- The upright pivot of a robot's front castor: it joins the wheel fork to two bearings in a fixed housing.
- Datum: underside of the lower bearing, z = 0, upward positive.
- Bearings 6005 (25 × 47 × 12) at z = 0 to 12 and 52 to 64, with a loose tube between their inner rings.
- A 30 mm washer with an M6 screw clamps the stack at z = 64.
- The housing ends at z = -5. The fork's flat top lies at z = -16, with a 16 mm centre hole and four 5.5 mm holes on a 38 mm circle.
- Worst load: 1,100 N at the wheel's axle, 144.5 mm below the datum and 45 behind: 631 N rearward and 901 N up.
- Turns endlessly, outdoors. 40 a year.

Bending at the lower bearing's shoulder governs this shaft: 631 × 0.1445 + 901 × 0.045 = 132 N m. The bearings fix the diameter at 25 mm, so what is left to choose is the steel and the shape of the corner.

I turn it from 303 stainless and grind the seat to 25.01. A sharp corner would crack, and a large radius would foul the bearing, so the seat ends in a shallow undercut, 0.3 deep with a 0.8 radius. There the stress is 92 MPa, or about 200 with the notch, against a yield of 240.

Below the shoulder, a 30 mm collar runs into a 48 × 8 mm flange with four M5 threads. It stays 3 mm clear of the housing. A short pilot of 15.7 mm centres the fork. The top ends 0.5 mm below the upper bearing's top face, so that the washer clamps the rings and not the stem.

The model, in CadQuery:

```python
"""Castor stem. Here z = 0 lies 2 mm above the brief's datum, the underside of the lower bearing."""

import math
import cadquery as cq

PITCH = {3: 0.5, 4: 0.7, 5: 0.8, 6: 1, 8: 1.25}
LEAD_IN = 0.5
NIP = 0.5  # shafts end short, so that their end screws clamp the stack
END_THREAD, END_DRILL = 18, 22
SWIVEL_W = 12
SWIVEL_SPAN = 52
SWIVEL_LOW = -2
SWIVEL_HIGH = SWIVEL_LOW + SWIVEL_SPAN + SWIVEL_W
STEM_D = 25.01
STEM_COLLAR = 30
UNDERCUT_R, UNDERCUT_DEEP, UNDERCUT_W, UNDERCUT_RAMP, COLLAR_R = 0.8, 0.3, 2.5, 15, 1  # DIN 509 E at the ground seat's shoulder; the collar's root
STEM_NECK, STEM_FLANGE_D, STEM_FLANGE_T, STEM_PCD, STEM_PILOT, STEM_PILOT_L = 10, 48, 8, 38, 16, 4


def turned(corners):
    """Round piece about z, from the corners (diameter, z) of its half section."""
    return (
        cq.Workplane("XZ")
        .polyline([(d / 2, z) for d, z in corners])
        .close()
        .revolve(360, (0, 0, 0), (0, 1, 0))
    )


def tapped(d, z, way, thread, drill):
    """Blind tapped hole on the axis, from z along way, with the drill's point."""
    core = d - PITCH[d] if d != 8 else 6.8
    point = core / 2 / math.tan(math.radians(59))
    return turned([(0, z), (d, z), (d, z + way * thread), (core, z + way * thread), (core, z + way * drill), (0, z + way * (drill + point))])


under, end, pilot = -STEM_NECK - STEM_FLANGE_T, SWIVEL_HIGH - NIP, STEM_PILOT - 0.3
floor, seat = STEM_D - 2 * UNDERCUT_DEEP, SWIVEL_LOW + UNDERCUT_W
ramp = seat - UNDERCUT_DEEP / math.tan(math.radians(UNDERCUT_RAMP))

stem = turned([(0, under - STEM_PILOT_L), (pilot, under - STEM_PILOT_L), (pilot, under), (STEM_FLANGE_D, under),
               (STEM_FLANGE_D, -STEM_NECK), (STEM_COLLAR, -STEM_NECK), (STEM_COLLAR, SWIVEL_LOW), (floor, SWIVEL_LOW),
               (floor, ramp), (STEM_D, seat), (STEM_D, end), (0, end)])
stem = (
    stem
    .edges("%CIRCLE").edges(cq.selectors.RadiusNthSelector(-1)).chamfer(LEAD_IN)
    .faces("<Z").edges().chamfer(LEAD_IN)
    .faces(">Z").edges().chamfer(2 * LEAD_IN)
)
for z, radius in ((SWIVEL_LOW, UNDERCUT_R), (-STEM_NECK, COLLAR_R)):
    stem = (
        stem.edges("%CIRCLE")
        .filter(lambda e: abs(e.Center().z - z) < 0.1)
        .edges(cq.selectors.RadiusNthSelector(0))
        .fillet(radius)
    )
stem = (
    stem.cut(tapped(6, end, -1, END_THREAD, END_DRILL))
    .copyWorkplane(cq.Workplane("XY", origin=(0, 0, -STEM_NECK)))
    .polarArray(STEM_PCD / 2, 45, 360, 4)
    .hole(5)  # M5
)

result = stem
```
